- The middle of a toy's ball wheel: it holds down the clear cover and is what a toddler's fingers find first.
- Datum: the face of the wheel's hub, outward.
- The hub has three 2.9 mm holes on a 10 mm radius, 120 degrees apart. Screws of 2.6 x 8 mm come through them from behind and reach about 5.5 mm past the face.
- The cover's ledge lies between 0 and 1.5 mm, with a hole of 17 mm radius. A collar of 20 mm radius stands round it to about 5 mm, with three notches, 8.4 mm wide, out to 20.6 mm.
- The wheel's own M2.5 screw, with a 5 mm head, lies on the axis deeper in. It must go in and out with the cap in place.
- 67 N pull; nothing to grip, no sharp edge.
- Two in each toy, 400,000 a year.

A child must not be able to undo it, so the screws come from behind into three bosses that stand on the hub. A 67 N pull is then 22 N for each screw.

The cap is an ABS shell with a 2 mm wall and a radius of 19.8 mm. Its edge presses on the cover's ledge. The top is gently domed, ends about level with the collar and has a rounded edge, so fingernails find little to pull. A star stands 1 mm above the dome.

In the middle of that star is a smaller, star-shaped hole. Its inner corners lie 2.5 mm or more from the axis, so the 5 mm screw head and the driver pass, and the hole looks like decoration.

Three lugs, 0.6 mm proud, lie in the collar's notches and key the cap to the cover. One has a flat for the mould's gate, which leaves the scar 0.7 mm of room inside the notch.

The model, in CadQuery:

```python
"""Star cap. Z points outward from the centre of the dome's sphere; the hub's face, the brief's datum, is at z = HUB_TOP."""

from math import atan2, cos, degrees, radians, sin, tan
import cadquery as cq


def polar(radius, angle):
    return radius * cos(radians(angle)), radius * sin(radians(angle))


WALL = 2
DRAFT = 1
LEAST_DRAFT = 0.6
BOSS = 5.4
PILOT = 2.15
HUB_TOP = 72.5
CAP_R = 19.8
CAP_TOP = 80.3
CAP_SEAT = 74
CAP_SCREWS = [polar(10, a) for a in (90, 210, 330)]
LUGS, LUG_WIDE, LUG_PROUD = 3, 8, 0.6
LUG_FLAT = CAP_R + 0.1  # one lug has a flat for the cap's gate, whose vestige stands free in the collar's notch


def turned(*corners, arc=360):
    """Revolves an outline of (r, z) about Z."""
    return cq.Workplane("XZ").polyline(corners).close().revolve(arc, (0, 0, 0), (0, 1, 0))


def post(d, root, tip, draft=DRAFT):
    """A round boss or core pin from z = root to z = tip, d across at its tip."""
    return turned((0, root), (d / 2 + abs(tip - root) * tan(radians(draft)), root), (d / 2, tip), (0, tip))


def pilot(mouth, end):
    return post(PILOT, end, mouth, -LEAST_DRAFT)


def star(tip_r, root_r, corner, z, more=0):
    """The outline of a star with rounded corners at height z, grown by more."""
    x, y = polar(root_r, 36)
    lean = degrees(atan2(tip_r - x, y))  # from a point's axis to the normal of its side
    path = cq.Workplane("XY", origin=(0, 0, z))
    for k in range(10):
        angle = 90 + 36 * k
        r, bend, turn = (root_r, -corner, 36 - lean) if k % 2 else (tip_r, corner, lean)
        cx, cy = polar(r - bend / cos(radians(turn)), angle)
        arc = [polar(bend + more, angle + a) for a in (-turn, 0, turn)]
        start, middle, end = [(cx + dx, cy + dy) for dx, dy in arc]
        path = path.lineTo(*start) if k else path.moveTo(*start)
        path = path.threePointArc(middle, end)
    return path.close().val()


def drafted_star(tip_r, root_r, corner, root, tip, draft):
    """A star from z = tip to z = root, widening."""
    more = abs(root - tip) * tan(radians(draft))
    outlines = [star(tip_r, root_r, corner, tip), star(tip_r, root_r, corner, root, more)]
    return cq.Workplane(obj=cq.Solid.makeLoft(outlines, True))


def lugs(top):
    """The cap's keys."""
    r, arc = CAP_R + LUG_PROUD, degrees(LUG_WIDE / CAP_R)
    lug = turned((CAP_R - 1, CAP_SEAT), (r, CAP_SEAT), (r, top), (CAP_R - 1, top), arc=arc)
    return [lug.rotate((0, 0, 0), (0, 0, 1), 90 - arc / 2 + k * 360 / LUGS) for k in range(LUGS)]


# domed cap with a rounded rim
part = (
    turned((0, CAP_SEAT), (CAP_R, CAP_SEAT), (CAP_R - 0.2, CAP_TOP + 1), (0, CAP_TOP + 1))
    .intersect(cq.Workplane("XY").sphere(CAP_TOP))
    .edges(cq.selectors.RadiusNthSelector(0))
    .fillet(1)
)

# ring groove
groove_z = (CAP_TOP ** 2 - 15 ** 2) ** 0.5 + 0.5
part = part.cut(cq.Workplane("XZ").moveTo(15.1, groove_z).circle(1).revolve(360, (0, 0, 0), (0, 1, 0)))

# raised star, its sphere with the poles to the sides
relief = (
    drafted_star(14.2, 8, 1, CAP_TOP - 2, CAP_TOP + 2, 3)
    .intersect(cq.Workplane("YZ").sphere(CAP_TOP + 1))
    .faces("%SPHERE")
    .edges()
    .fillet(0.4)
)
part = part.union(relief)

# hollow underside
part = part.cut(
    post(2 * (CAP_R - WALL), CAP_SEAT, CAP_TOP).intersect(cq.Workplane("XY").sphere(CAP_TOP - WALL))
)

# lugs, one with its flat
for lug in lugs(CAP_SEAT + WALL):
    part = part.union(lug)
part = part.cut(cq.Workplane("XZ", origin=(0, LUG_FLAT, CAP_SEAT)).rect(20, 20).extrude(-5))

# star opening with a rounded upper rim
part = (
    part.cut(drafted_star(5.4, 2.5, 0.5, CAP_TOP + 2, CAP_TOP - 3, 2))
    .edges(cq.selectors.BoxSelector((-6, -6, CAP_TOP + 0.7), (6, 6, CAP_TOP + 2)))
    .fillet(0.25)
)

# screw bosses
for x, y in CAP_SCREWS:
    part = part.union(post(BOSS, CAP_TOP - 2, HUB_TOP).translate((x, y, 0)))
    part = part.cut(pilot(HUB_TOP, HUB_TOP + 6).translate((x, y, 0)))

result = part
```
